A copper busbar in a welding gun makes about 900 W. Two of these tubes, side by side, carry water along it, one out and one back. In mm, x is from the electrode axis, z from the frame's underside.
- Bar: 30 wide. Faces to follow: z 190 from the front back to x -1030, up to z 580, forward to x -700, then up.
- Bar's corners: R175 outside at the two rear ones, R37.5 inside at the last.
- Frame gap: 36 wide, closed above at z 760.
- Unions: push-in for 8 mm tube, 16 across, gripping 18 of straight tube.
- Front union: clear of the bar and of screw heads ahead of x -120.
- Rear union: near x -985, under the frame's top.
- Flow: 4 l/min.
- 40 a year.

Copper conducts the heat and can be soldered along the bar. An 8 mm tube with a 1 mm wall fits the unions, and its 6 mm bore runs at 2.4 m/s, fast enough for turbulent flow.

The bends follow the bar with the tube's middle 4 mm off its face: R179 at the two rear corners and R33.5 inside the last one. The free bends are R24, three diameters, so they can be drawn without kinking.

At the front the tube leaves the bar at x -200 and dips by 30°. The union is 4 mm fatter than the tube all round, and the dip gives it room. It ends short of the screw heads. At the top the tube turns back at z 735, which leaves 17 mm above the union, and ends at x -985.

The path lies in one plane, so one bent shape serves both sides.

The part in CadQuery (millimetres):

```python
"""Cooling tube."""

from math import cos, radians, sin, tan
import cadquery as cq

THROAT_BACK = -1000
THROAT_TOP = 550
THROAT_LOW = 220
THROAT_R = 145
BUS_T = 25
BUS_INSET = 5
BUS_R = 50
TUBE_D = 8
TUBE_WALL = 1
TUBE_R = 24
TUBE_TOP, TUBE_END, TUBE_KNEE, TUBE_TAIL, TUBE_DIP = 735, -985, -200, 42, 30
TERMINAL_PROUD = 10
TRAFO_X = -710
TERMINAL_X = TRAFO_X + TERMINAL_PROUD


def throat_line(offset):
    """The throat's two rear corners and their radius, so far inside the frame."""
    return [(THROAT_BACK - offset, THROAT_LOW - offset), (THROAT_BACK - offset, THROAT_TOP + offset)], THROAT_R + offset


def cooling_tube_path():
    """From the front union along the bar and round its bends, then back under the frame's top to the rear union."""
    ((rear, low), (_, high)), radius = throat_line(BUS_INSET + BUS_T + TUBE_D / 2)
    tail, front = (TUBE_KNEE + TUBE_TAIL * cos(radians(TUBE_DIP)), low - TUBE_TAIL * sin(radians(TUBE_DIP))), TERMINAL_X - TUBE_D / 2
    points = [tail, (TUBE_KNEE, low), (rear, low), (rear, high), (front, high), (front, TUBE_TOP), (TUBE_END, TUBE_TOP)]
    return points, [TUBE_R, radius, radius, BUS_R - (BUS_T + TUBE_D) / 2, TUBE_R]


def bent_tube(points, radii):
    points = [cq.Vector(x, z, 0) for x, z in points]
    path = cq.Workplane("XZ").moveTo(points[0].x, points[0].y)
    for before, corner, after, radius in zip(points, points[1:], points[2:], radii):
        back, ahead = (before - corner).normalized(), (after - corner).normalized()
        setback = radius / tan(back.getAngle(ahead) / 2)
        start, end = corner + back * setback, corner + ahead * setback
        path = path.lineTo(start.x, start.y).tangentArcPoint((end.x, end.y), relative=False)
    path = path.lineTo(points[-1].x, points[-1].y).wire()

    start, heading = points[0], points[1] - points[0]
    section = cq.Plane(origin=(start.x, 0, start.y), xDir=(0, 1, 0), normal=(heading.x, 0, heading.y))
    return cq.Workplane(section).circle(TUBE_D / 2).circle(TUBE_D / 2 - TUBE_WALL).sweep(path)


result = bent_tube(*cooling_tube_path())
```
